The deck closes the top of an oven's cabinet and carries the oven's case. Positions are x from the centre line and y forward from the rear edge, in mm.

- Cabinet outline 914 x 1003. The case's flat floor lies 36 above the side walls' tops.
- Two beams, 40 wide, 34 high and nearly as long as the cabinet is wide, go in from below at y 450 and 928. They rest over the side walls and carry the chamber, 260 kg with its door and load.
- Four M10 bolts at x ±330 on the beams, each moving 1.4 sideways with heat.
- Snap bushings: for a 50.8 hole at (0, 129.6); for 28.6 holes at (250, 260) and (-84, 260).
- A gas line with a 30 flange passes at (-378, 362), an M5 bolt's head at (150, 260).
- Cables are tied to the case floor from below, x -200 to 345, y 540 to 790.
- 150 a year.

A shallow tray does this from one sheet: 0.91 mm DC01, laser cut and bent, then welded and powder coated with the cabinet. The beams carry the chamber, so the sheet only has to hold the case, tie the walls together and hold the beams' ends at its rims.

Its rims are 36 mm deep, with 25 mm lips turned in at the bottom. The 34 mm beams fit between top and lips with 0.2 mm to spare, and their ends come over the side walls. To let them in, the side lips stop 78 mm from the corners. That leaves a gap of 53 mm beside the end lip, enough for a 40 mm beam, which then slides along to its place.

The front beam reaches from y 908 to 948, but the side lips end at y 925, so its front edge hangs 1.1 mm above the side walls, and a loose beam would tip forward under the chamber. The beams are channels with their legs down, so before the deck goes onto the cabinet, each leg is welded to the side rims at both ends, with an upright seam of 25 mm. Even with all 260 kg on the front beam, each of its four leg ends brings only 640 N. That is 28 MPa of shear in 25 x 0.91 mm of rim. From the front leg the rim takes it 22 mm back to the lip, at about 80 MPa in bending, and DC01 yields at 140 MPa or more.

The bolt holes are 14 mm, so an M10 bolt has 2 mm on each side for the 1.4 mm movement. The gas line's hole is 34 mm and passes its flange. A 790 x 350 mm opening between the beams gives access to the cable ties; its corners have a 20 mm radius.

The model, in build123d:

```python
"""Deck. Its top is on z = 0 and the origin is the middle of its outline, so the rear edge is at y = -501.5."""

from build123d import *

ABOVE, BELOW = (Align.CENTER, Align.CENTER, Align.MIN), (Align.CENTER, Align.CENTER, Align.MAX)
GA20 = 0.91
GA12 = 2.66
SEAM, PUNCH_ROOM = 0.5, 78  # between flanges that meet; from a tray's corner to its short lips


def grid(xs, ys):
    return [(x, y) for x in xs for y in ys]


def pair(half):
    return (-half, half)


CAB_W, CAB_D = 914, 1003
POST_Z1 = 747
DECK_Z = 783
RIM_LIP = 25
HOSE_HOLE, WIRE_HOLE = 50.8, 22.2
LOOM_HOLE = 28.6
DECK_OPENING, OPENING_Y = (790, 350), 665  # between the beams, under the case
CASE_EARTH = (150, 260)  # x, y
DECK_WIRE_HOLES = [(250, 260), (-84, 260)]  # x, y: mains; signals
ROOM_W = 711
WALL = GA12
SHELL_W = ROOM_W + 2 * WALL
STANDOFF_X, STANDOFF_YS = 330, (450, 928)
STANDOFF_BOLT = 10
STANDOFF_HOLE = STANDOFF_BOLT + 4
STANDOFFS = grid(pair(STANDOFF_X), STANDOFF_YS)
KF_WEB = 3.9
PORT_Y = 200
TEE_ARM = 66.5
TEE_Y = PORT_Y - KF_WEB - TEE_ARM
VENT_OFF = 20
VENT_Y = 362
VENT_HOLE = 34
VENT_X = -SHELL_W / 2 - VENT_OFF


def leg(length, bend, span=None, way=1):
    """One leg of a flange: outside length, from and to along its bend, the same for its flat, and way -1 to bend back."""
    return length, bend, span or bend, way


def flange(side, edge, t, *legs):
    """Legs folded square, one after the other, down from a flat under z = 0. side: degrees from +x; edge: to the first leg's outside."""
    corner, heading = Vector(edge - t / 2, -t / 2), Vector(1, 0)
    with BuildPart() as folded:
        for k, (length, bend, span, way) in enumerate(legs):
            onward = Vector(heading.Y, -heading.X) * way
            centre = corner + (onward - heading) * 1.5 * t
            with BuildSketch(Plane.XZ.offset(-bend[1])):
                with Locations(centre):
                    Circle(2 * t)
                    Circle(t, mode=Mode.SUBTRACT)
                with Locations(centre + (heading - onward) * 1.5 * t):
                    Rectangle(3 * t, 3 * t, mode=Mode.INTERSECT)
            extrude(amount=bend[1] - bend[0])
            straight = length - (2 if k == len(legs) - 1 else 4) * t
            with BuildSketch(Plane.XZ.offset(-span[1])):
                with Locations(corner + onward * (1.5 * t + straight / 2)):
                    Rectangle(*((straight, t) if k % 2 else (t, straight)))
            extrude(amount=span[1] - span[0])
            corner, heading = corner + onward * (length - t), onward
    return folded.part.rotate(Axis.Z, side)


def pan(w, h, depth, t, lip=0):
    """A tray with its outer face on z = 0 and four walls folded down, with lips turned in. The lips along y stop short of the brake's punch."""
    with BuildPart() as tray:
        Box(w - 4 * t, h - 4 * t, t, align=BELOW)
        for side in (0, 90, 180, 270):
            edge, half, short, back = (h / 2, w / 2, 0, 2 * t) if side % 180 else (w / 2, h / 2, t + SEAM, PUNCH_ROOM)
            add(flange(side, edge, t, leg(depth, pair(half - 2 * t), pair(half - short)), *([leg(lip, pair(half - back))] if lip else [])))
        if lip:
            with Locations(*[(x, y, -depth) for x, y in grid(pair((w - t) / 2), pair((h - PUNCH_ROOM - SEAM) / 2))]):
                Box(t, PUNCH_ROOM - 2 * t - SEAM, 2 * t, align=ABOVE)
    return tray.part


def holes(d, points, depth=8):
    """Drills along z, to subtract: depth is shared out to both sides of each point."""
    with BuildPart() as drills:
        with Locations(*points):
            Cylinder(d / 2, depth)
    return drills.part


with BuildPart() as deck:
    add(pan(CAB_W, CAB_D, DECK_Z - POST_Z1, GA20, RIM_LIP))  # the beams' legs are welded to the side rims, as the front beam reaches past the lips
    with Locations((0, -CAB_D / 2)):
        for d, points in ((HOSE_HOLE, [(0, TEE_Y)]), (VENT_HOLE, [(VENT_X, VENT_Y)]), (STANDOFF_HOLE, STANDOFFS), (LOOM_HOLE, DECK_WIRE_HOLES), (WIRE_HOLE, [CASE_EARTH])):
            add(holes(d, points), mode=Mode.SUBTRACT)
    with BuildSketch(Plane((0, OPENING_Y - CAB_D / 2, 0))):
        RectangleRounded(*DECK_OPENING, 20)
    extrude(amount=-GA20, mode=Mode.SUBTRACT)

result = deck.part
```
